Please draw the loose half of a small pipe clamp. It holds a radar bracket on a drone's crossbar, an anodised tube of 18 mm outside diameter. Measure from the tube's axis. The bracket's own half-saddle ends 0.4 mm short of the axis plane, and has pilot holes for 2.9 x 13 mm tapping screws at 14 mm on either side of the axis.

Two caps share each bracket, which weighs about 0.3 kg with its sensors, so a 2 g landing puts only 3 N on a cap. What matters is that the bracket doesn't turn on the tube, since the radar's angle depends on it. Spray and dust reach it. 4,000 a year, four per aircraft.

Grip matters here, not strength. The cap is a half ring with two flat ears, moulded in PA6-GF30, which keeps its squeeze better than an unfilled plastic.

It stops 0.4 mm short of the axis plane. With the bracket's own 0.4 mm that leaves a 0.8 mm gap, so the screws press on the tube and not on the bracket. The ring is 2.5 mm thick. The ears are 3.1 mm thick, with 3.2 mm holes 14 mm from the axis. A 13 mm screw then keeps about 9 mm for the bracket after the ear and the gap.

The cap is 10 mm long and 36 mm across. It parts on its split face with 2° of draft on the sides, so a plain two-part mould makes it.

The model, in CadQuery:

```python
"""Saddle cap."""

import cadquery as cq

GEAR_D = 18
TEE_GAP = 0.4
SADDLE_EAR = 14
SIDES = (1, -1)

ALONG = "YZ"  # a sketch in y, z; its normal runs along the tube
SADDLE_H = 3.5

envelope = (
    cq.Workplane("XY", origin=(0, 0, TEE_GAP))
    .rect(10, 2 * (SADDLE_EAR + 4))
    .extrude(14 - TEE_GAP, taper=2)
    .edges("not #Z")
    .fillet(3)
)
bore = cq.Workplane(ALONG).circle(GEAR_D / 2).extrude(7, both=True)
holes = (
    cq.Workplane("XY")
    .pushPoints([(0, side * SADDLE_EAR) for side in SIDES])
    .circle(3.2 / 2)
    .extrude(SADDLE_H)
)

cap = (
    cq.Workplane(ALONG)
    .circle((GEAR_D + 5) / 2)
    .extrude(6, both=True)
    .union(cq.Workplane("XY").rect(12, 40).extrude(SADDLE_H))
    .intersect(envelope)
    .cut(bore)
    .cut(holes)
)

result = cap
```
